A length stop on a punching press is a brass bar, 16 mm square, that slides 12 mm along the flat top of a die block. This part guides the bar's rear, ends its return stroke and carries its home switch. Heights count from the die block's top, distances from the rear face of the bar's front guide. A 6 mm pin stands up through the bar to a height of 23 mm; at the end of the return its rear side must be at 18 mm. M4 threads, 12 mm deep, lie at 23 mm, 12.5 mm either side of the bar's centre. Beside the bar, the die block's top is free back to 51 mm. The switch is flat, takes one M4 screw 14 mm behind its nose and senses steel within 3 mm. A ram comes down to 61 mm. If the drive stalls, the pin pushes with about 3.5 kN. One a year.

Three jobs fit in one small bridge over the bar, milled from S235: 34 mm wide, 20 mm deep and 25 mm high.

- The slot is 16.2 mm wide and high, so the bar runs on the die block with 0.2 mm of play.
- The front face stands 5 mm ahead of the screw line at 23 mm, so at 18 mm, where the pin must stop.
- The top is 2 mm above the pin, inside the switch's 3 mm range. An M4 thread in the middle holds the switch.
- Two 4.5 mm holes pass down through the legs.

The stall sets the depth. The pin strikes about 19 mm up. In a block 10 mm deep, centred on the screws, they would stand only 5 mm from the rear edge: 3,500 x 19.3/5/2 = 6.8 kN a screw. An M4 of class 8.8 carries about 5.1 kN, so they would be overloaded by a third. The block is therefore 20 mm deep, with the extra 10 mm all to the rear and the three holes at 23 mm. The screws stand 15 mm from the rear edge and take 3,500 x 19.3/15/2 = 2.3 kN each, which class 8.8 carries. The rear face is at 38 mm, well within the 51 mm that are free.

The part in FreeCAD (millimetres):

```python
"""Gauge guide. The bar's second guide, the rear stop of its pin and the seat of its home switch

Origin: over the bar's centre line, on the screw line at 23 mm and 10 mm above the die block's top, at the middle of the work's height.
"""

import FreeCAD as App
import Part
from FreeCAD import Vector

CLEAR = {3: 3.4, 4: 4.5, 5: 5.5, 6: 6.6, 8: 9, 10: 11, 12: 13.5}  # ISO 273 medium
SECTION = (25, 20)  # the work: a channel of 2 mm wall, open upward, slid in along x by hand
SEAT = -SECTION[1] / 2
GAUGE_BAR = 16
GAUGE_SLOT = GAUGE_BAR + 0.2
GAUGE_GUIDE, GAUGE_GUIDE_TOP, GAUGE_GUIDE_SCREW = (34, 20), 15, 12.5
GAUGE_GUIDE_FRONT = -5  # the face that stops the pin, from the screw line; most of the depth lies behind the screws, against tipping in a stall

width, depth = GAUGE_GUIDE
height = GAUGE_GUIDE_TOP - SEAT
part = Part.makeBox(width, depth, height, Vector(-width / 2, GAUGE_GUIDE_FRONT, SEAT))
slot = Part.makeBox(GAUGE_SLOT, depth, GAUGE_SLOT, Vector(-GAUGE_SLOT / 2, GAUGE_GUIDE_FRONT, SEAT))
part = part.cut(slot)
for x in (-GAUGE_GUIDE_SCREW, GAUGE_GUIDE_SCREW):
    part = part.cut(Part.makeCylinder(CLEAR[4] / 2, height, Vector(x, 0, SEAT)))
part = part.cut(Part.makeCylinder(4 / 2, GAUGE_GUIDE_TOP))

result = part
Part.show(result)
```
